- Sliding finger of a parallel gripper, 2 mm travel outward. Datum: the guide's front face, on the centre plane between the fingers, gripper shut.
- Customers' jaws fit a post 4 mm along the travel, 5 mm wide and 12 mm long, with two M2.5 threads 3 and 8.7 mm from its tip. Between the two posts: 3.5 to 5 mm.
- Guide faces 3.1 mm above and below mid height. In each runs a caged row of five crossed 1.5 mm rollers, 8.3 mm long, 2.4 mm behind the datum. It moves half as far as the finger.
- Each end of the foot takes a roller stopper with an M1.6 x 3 screw. Room for the foot: 1 to 11.3 mm from the centre plane. Behind the feet a bridge joins the guide's two sides: 4 mm wide on the centre plane, 4.2 to 6.6 mm behind the datum.
- Drive pin 1.5 x 5 mm, 4.7 mm behind the datum and 5.3 mm out; a lever fork, 2.2 mm thick and 3.5 mm wide, straddles it and tilts 9°.
- 18 N at a jaw 30 mm ahead.
- 20,000 a year.

Post, grooved foot and forked lug in one small piece would take many millings, so I mould it in 16MnCr5 and grind only the raceways and both gripping faces. The raceways are case hardened for the rollers.

The foot's length follows from the rollers: 8.3 mm of row, 1 mm of lag and 0.3 mm spare at each end make 9.9 mm. It is 5.4 mm thick, 0.4 mm clear of the guide on each side. A V groove in each flank leaves 3.6 mm of metal between the roots for the stoppers' threads.

Behind the foot a lug carries the drive pin in two ears, each 1.4 mm thick. The 2.6 mm pocket between them clears the fork by 0.2 mm on each side. The pin's hole is 1.48 mm and ends in a step, so the pin presses in flush.

The post's weakest section is at the inner jaw thread. There 18 N x 26.7 mm gives about 90 MPa, which is low. Its edges are rounded to 0.9 mm, and the posts stand 4.3 mm apart.

The part in build123d (millimetres):

```python
"""Finger. X = 0 is the guide's front face; Y = 0 is the post's inner face, GAP / 2 = 2.15 mm out from the centre plane."""

import math
from build123d import *

TAP_DRILL = {1.6: 1.25, 2: 1.6, 2.5: 2.05, 3: 2.5}
DRILL_POINT = 140
MOUTH = 0.2  # countersink round a tapped or reamed hole
LEAD_IN = 0.3  # at the pocket's mouth, where the lever's fork goes in
PRESS = 0.02  # holes for pressed pins are this much under size
BODY_L = 40.4
STROKE = 2
PIVOT_X, ARM = 34, 6.3
RAIL_DEPTH = 4.6
FRONT_X = BODY_L + RAIL_DEPTH
RACE_X, RACE_Z = 42.6, 2.9
ROLLER_D = 1.5
ROLLERS = 5
ROLLER_PITCH = 1.7
ROW_L = (ROLLERS - 1) * ROLLER_PITCH + ROLLER_D
RACE_HALF = ROLLER_D / math.sqrt(2)
ROOT_W, ROOT_DEPTH = 0.5, 0.02  # relief for the grinding wheel in the root of a V
GAP = 4.3
POST_L, POST_W, POST_T, POST_R = 12, 4, 5, 0.9
JAW_THREAD, JAW_HOLE_FIRST, JAW_HOLE_PITCH = 2.5, 3, 5.7  # M2.5 x 0.45 for the user's jaws
FOOT_T, FOOT_DEPTH, FOOT_GAP = 5.4, 4, 2.4  # the gap between the shut feet takes the inner stoppers, and keeps their screws apart even if the fingers shut a little too far
ROLLING_ROOM = 0.3  # left to the rollers at each end of the stroke; they lag their finger by half its travel
FOOT_L = ROW_L + STROKE / 2 + 2 * ROLLING_ROOM
FOOT_Y = (FOOT_GAP - GAP) / 2
LUG_DEPTH, LUG_END, LUG_R = 6.8, 8.6, 0.6
POCKET_T, POCKET_DEPTH, POCKET_WALL = 2.6, 3.4, 1  # takes the lever's fork
EAR_START, EAR_W, EAR_DEPTH, CHEEK_DEPTH = 0.9, 4.2, 6.5, 4.6  # two ears carry the pin; solid cheeks back the raceways
FINGER_PIN_D, FINGER_PIN_L, FINGER_PIN_PILOT = 1.5, 5, 1.3  # pressed flush, onto the step in its hole
FINGER_PIN_X = PIVOT_X + ARM - FRONT_X
FINGER_PIN_Y = ARM - STROKE / 2 - GAP / 2
STOPPER_W = 3.6
STOPPER_SCREW = 1.6
STOPPER_TAPPED = 3.4
SIDES = (1, -1)


def point_length(d, angle=DRILL_POINT):
    """Length of a drill's point."""
    return d / 2 / math.tan(math.radians(angle / 2))


def hole(d, depth, pilot=None, drilled=None, mouth=MOUTH):
    """Cutter along +Z for a countersunk hole; a blind one runs on at its pilot's size into the drill's point."""
    outline = [(0, 0), (d / 2 + mouth, 0), (d / 2, mouth), (d / 2, depth)]
    outline += [(pilot / 2, depth), (pilot / 2, drilled), (0, drilled + point_length(pilot))] if pilot else [(0, depth)]
    with BuildPart(mode=Mode.PRIVATE) as cutter:
        with BuildSketch(Plane.XZ) as section:
            Polygon(*dict.fromkeys(outline), align=None)
        revolve(section.sketch, axis=Axis.Z)
    return cutter.part


def sink(cutter, mouths):
    """Cuts a hole at each mouth of the part that is being built."""
    with Locations(*[Plane(at, z_dir=way) for at, way in mouths]):
        add(cutter, mode=Mode.SUBTRACT)


def race_section(stock=0.0):
    """The square channel of the crossed rollers, on its corner, with a relief in both roots."""
    with BuildSketch(mode=Mode.PRIVATE) as race:
        RegularPolygon(RACE_HALF - stock * math.sqrt(2), 4)
        SlotOverall(2 * (RACE_HALF + ROOT_DEPTH), ROOT_W, rotation=90)
    return race.sketch


JAW_HOLES = [((POST_L - JAW_HOLE_FIRST - k * JAW_HOLE_PITCH, POST_W, 0), (0, -1, 0)) for k in range(2)]
STOPPER_HOLES = [((-STOPPER_W / 2, FOOT_Y, 0), (0, 1, 0)), ((-STOPPER_W / 2, FOOT_Y + FOOT_L, 0), (0, -1, 0))]
FINGER_PIN_HOLES = [((FINGER_PIN_X, FINGER_PIN_Y, FOOT_T / 2), (0, 0, -1))]


def finger_pocket():
    """Room for the lever's fork, open to the rear and towards the other finger."""
    width = LUG_END - POCKET_WALL - EAR_START
    with BuildPart(mode=Mode.PRIVATE) as pocket:
        with Locations((-LUG_DEPTH, EAR_START, 0)):
            Box(POCKET_DEPTH, width, POCKET_T, align=(Align.MIN, Align.MIN, Align.CENTER))
        with BuildSketch(Plane.XZ.offset(-EAR_START)) as lead_in:
            with Locations((-LUG_DEPTH, 0)):
                Trapezoid(POCKET_T + 4 * LEAD_IN, 2 * LEAD_IN, 45, rotation=-90, align=(Align.CENTER, Align.MIN))
        extrude(lead_in.sketch, -width)
    return pocket.part


def finger_blank(stock=0.0):
    """A finger as moulded, with stock on the faces that are ground. The post starts at X = 0, and grips with Y = 0 and Y = POST_W."""
    with BuildPart() as finger:
        Box(POST_L, POST_W, POST_T, align=(Align.MIN, Align.MIN, Align.CENTER))
        fillet(finger.edges().filter_by(Axis.X) + finger.edges().group_by(Axis.X)[-1], POST_R)
        if stock:
            extrude(finger.faces().filter_by(Axis.Y), stock)
        with BuildSketch() as foot:
            with Locations((0, FOOT_Y)):
                Rectangle(FOOT_DEPTH, FOOT_L, align=(Align.MAX, Align.MIN))
            with Locations((0, EAR_START)):
                Rectangle(CHEEK_DEPTH, LUG_END - EAR_START, align=(Align.MAX, Align.MIN))
                RectangleRounded(EAR_DEPTH, EAR_W, LUG_R, align=(Align.MAX, Align.MIN))
            with Locations((0, LUG_END)):
                Rectangle(LUG_DEPTH, POCKET_WALL, align=Align.MAX)
            fillet(foot.vertices().group_by(Axis.X)[0].sort_by(Axis.Y)[-1], LUG_R)
        extrude(foot.sketch, FOOT_T / 2, both=True)
        with BuildSketch(Plane.XZ.offset(-FOOT_Y)) as races:
            with Locations(*[(RACE_X - FRONT_X, a * RACE_Z) for a in SIDES]):
                add(race_section(stock))
        extrude(races.sketch, -FOOT_L, mode=Mode.SUBTRACT)
        add(finger_pocket(), mode=Mode.SUBTRACT)
    return finger.part


with BuildPart() as finger:
    add(finger_blank())
    sink(hole(JAW_THREAD, POST_W, mouth=MOUTH / 2), JAW_HOLES)
    sink(hole(STOPPER_SCREW, STOPPER_TAPPED, mouth=MOUTH / 2), STOPPER_HOLES)
    sink(hole(TAP_DRILL[STOPPER_SCREW], FOOT_L, mouth=0), STOPPER_HOLES[:1])
    sink(hole(FINGER_PIN_D - PRESS, FINGER_PIN_L, FINGER_PIN_PILOT, FOOT_T), FINGER_PIN_HOLES)

result = finger.part
```
